Design the rib that closes the fuselage's side of the front wing joint on a drone. It is bonded inside a fairing with 1.4 mm walls, whose outside runs from y = 146 to 731 mm, at most 42 above and 13 below the chord plane (z = 0).

Through it pass:
- the wing tube's sleeve, 28 mm, at y = 205, z = 9.5
- two 10 mm locating pins at y = 372 and 455, z = 6, with 16 mm flanges on the inner face
- a cable connector, 56 x 20 mm, centred at y = 326, z = 10

The pins stop the wing from turning about its tube. They enter the wing's own rib, which is 3 mm thick and lies across a gap of 1.4 mm. The ultimate torque is 125 N m, and with play in the wing's holes one pin may take it all. A foam seal sticks to the outer face, so some damp gets in. Left and right sides each need one, 120 a year.

The rib is a flat plate with accurate holes, bonded along both skins, so I laser-cut it from birch plywood and varnish it, except where glue goes. It stops at y = 686, 45 mm short of the trailing edge, where the fairing is only 5 mm deep inside. The outline is the same for left and right, turned over.

Thickness follows from the pins. If the nearer one takes the whole torque, it carries 125 N m / 0.167 m = 750 N. In 6 mm plywood that alone bears on 10 x 6 mm with 12.5 MPa. But the wing's rib pushes on the pin 1.4 + 1.5 = 2.9 mm outside this one, and tips it in its hole. Without help from the flange, the outer 3.72 mm of the hole then bear one way and the inner 2.28 mm the other, with 750 N / (10 x 1.44 mm) = 52 MPa. Birch plywood takes about 60 MPa under a 10 mm bolt, so 6 mm holds, but a softer plywood would not do.

The pin holes are 10.1 mm, a glue fit, because play here would add to the play in the wing. The sleeve's hole is 28.2 mm and the connector's cut-out 56.2 x 20.2 mm. Three windows take out weight between these holes. They leave a rim of at least 7 mm along the skins and at least 8 mm beside each hole. The narrowest place is above the sleeve's hole, where 3.4 mm of wood is left under the skin.

The part in FreeCAD (millimetres):

```python
"""Front stub rib, on the fuselage's side of the root seam. It is drawn flat: x is the brief's y, y is the brief's z, and z = 0 is the middle of its thickness."""

import math
import FreeCAD as App
import Part
from FreeCAD import Vector

BOND, PLAY = 0.1, 0.2  # epoxy line between bonded pieces; across a bonded tab or tube
FILLED = 0.19  # epoxy line against a skin's inner face
EDGE = 0.75  # half thickness of a trailing edge
WING_WALL = 1.4
UPPER = (0.1, 0.32, 0.6)
LOWER = (0.03, 0.14, 0.22)
FRONT_ROWS = [(90, 116, 850, 0.72), (170, 138, 800, 0.68), (235, 146, 725, 0.7), (300, 149, 605, 0.77), (350, 149, 520, 0.85),
              (400, 147, 460, 0.93), (450, 142, 423, 0.99), (500, 133, 403, 1), (550, 123, 388, 1), (600, 112, 373, 1), (900, 50, 283, 1),
              (1300, -31, 163, 1), (1600, -92, 73, 1), (1660, -101, 55, 1), (1700, -90, 43, 1), (1730, -62, 34, 1), (1750, -30, 28, 1),
              (1770, 9, 22, 1)]
STUB_RIB_T = 6
SLEEVE_WALL = 1.5
STUB_GAP = 1.4
PIN_D = 10
PIN_Z = 6
PLUG = (56, 20, 24)

root = 235  # the seam
joiner = (205, 9.5, 25, 488)  # y, z, diameter, outer end
locks = (372, 455)  # y of the two root pins
plug = 326  # y of the root connector
windows = ((228, 274), (388, 439), (471, 530))  # from and to, of the rib's lightening holes


def sin(degrees):
    return math.sin(math.radians(degrees))


def cos(degrees):
    return math.cos(math.radians(degrees))


def faired(rows, x):
    """The row at x, on curves that pass through the given rows and never overshoot them."""
    k = min(max(sum(r[0] <= x for r in rows) - 1, 0), len(rows) - 2)
    step = rows[k + 1][0] - rows[k][0]
    t, out = (x - rows[k][0]) / step, []
    for i in range(1, len(rows[0])):
        rates = [(rows[j + 1][i] - rows[j][i]) / (rows[j + 1][0] - rows[j][0]) for j in (max(k - 1, 0), k, min(k + 1, len(rows) - 2))]
        p, q = (2 * a * b / (a + b) * step if a * b > 0 else 0 for a, b in zip(rates, rates[1:]))
        out.append((1 + 2 * t) * (1 - t) ** 2 * rows[k][i] + t * (1 - t) ** 2 * p + t * t * (3 - 2 * t) * rows[k + 1][i] + t * t * (t - 1) * q)
    return out


def steepness(rows, x):
    """For each column, how much thicker a wall is across the section than square to the surface."""
    return [math.hypot(1, b - a) for a, b in zip(faired(rows, x - 0.5), faired(rows, x + 0.5))]


def solve(f, lo, hi):
    """Where f changes its sign between lo and hi."""
    rising = f(hi) > f(lo)
    for _ in range(30):
        mid = (lo + hi) / 2
        lo, hi = (lo, mid) if (f(mid) > 0) == rising else (mid, hi)
    return lo


def skin_height(rows, shape, x, y, wall=0):
    """Height of a wing's or fin's skin over its chord plane; with a wall, of the skin's inner face."""
    nose, tail, share = faired(rows, x)
    chord, (high, peak, straight) = tail - nose, shape
    bend = high * share / ((straight - peak) * (2 - straight - peak))

    def outer(d):
        s = max(d, 0) / chord
        if s < peak:
            return (EDGE + high * share * chord) * (1 - (1 - s / peak) ** 2) ** 0.56
        return EDGE + chord * (high * share - bend * (s - peak) ** 2 if s < straight else 2 * bend * (straight - peak) * (1 - s))
    sweep = steepness(rows, x)[0]
    return min(outer(y - nose + wall * sweep * sin(a)) - wall * cos(a) for a in range(-90, 30, 6)) if wall else outer(y - nose)


def height(up, x, y, wall=0):
    return up * skin_height(FRONT_ROWS, UPPER if up > 0 else LOWER, x, y, wall)


def profile(corners, radius, thickness):
    """A cutter with rounded corners, reaching past both faces of the rib."""
    points = [Vector(a, b, -thickness) for a, b in corners]
    prism = Part.Face(Part.makePolygon(points + points[:1])).extrude(Vector(0, 0, 2 * thickness))
    return prism.makeFillet(radius, [e for e in prism.Edges if e.BoundBox.ZLength > thickness])


def bore(y, z, radius, thickness):
    return Part.makeCylinder(radius, 2 * thickness, Vector(y, z, -thickness))


def band(sides, z):
    """A face bounded by splines through each list of points, with straight lines between them."""
    sides = [[Vector(a, b, z) for a, b in side] for side in sides]
    edges = []
    for side, following in zip(sides, (*sides[1:], sides[0])):
        curve = Part.BSplineCurve()
        curve.interpolate(side)
        edges += [curve.toShape(), Part.LineSegment(side[-1], following[0]).toShape()]
    return Part.Face(Part.Wire(edges))


def web_edges(x, thickness, stations, wall):
    """The upper and lower edge of a flat piece that stands between two skins."""
    return [[(s, up * min(up * height(up, x + face, s, wall) for face in (-thickness / 2, thickness / 2))) for s in stations] for up in (1, -1)]


def rib_stations(x, thickness):
    """From the nose to where the trailing edge gets too thin."""
    nose, tail, _ = faired(FRONT_ROWS, x + thickness / 2)
    deep = lambda y: height(1, x + thickness / 2, y, WING_WALL) - height(-1, x + thickness / 2, y, WING_WALL)
    start, end = nose + 5, solve(lambda y: deep(y) - 5, (nose + tail) / 2, tail)
    return [start + (end - start) * (k / 14) ** 1.7 for k in range(15)]


thickness, (y, z, d, _) = STUB_RIB_T, joiner
x = root - STUB_GAP - STUB_RIB_T / 2

upper, lower = web_edges(x, thickness, rib_stations(x, thickness), WING_WALL + FILLED)
rib = band((lower, upper[::-1]), -thickness / 2).extrude(Vector(0, 0, thickness))

cutters = [bore(y, z, (d + 2 * SLEEVE_WALL + PLAY) / 2, thickness)]
for lock in locks:
    cutters.append(bore(lock, PIN_Z, (PIN_D + BOND) / 2, thickness))

half_l, half_w = (PLUG[0] + PLAY) / 2, (PLUG[1] + PLAY) / 2
cutters.append(profile([(plug + i * half_l, PIN_Z + 4 + j * half_w) for i, j in ((-1, -1), (1, -1), (1, 1), (-1, 1))], 3, thickness))

for ends in windows:
    corners = [(s, round(height(up, x, s, WING_WALL + 5 + 3))) for up in (-1, 1) for s in ends[::-up]]
    cutters.append(profile(corners, 3, thickness))

for cutter in cutters:
    rib = rib.cut(cutter)

result = rib
Part.show(result)
```
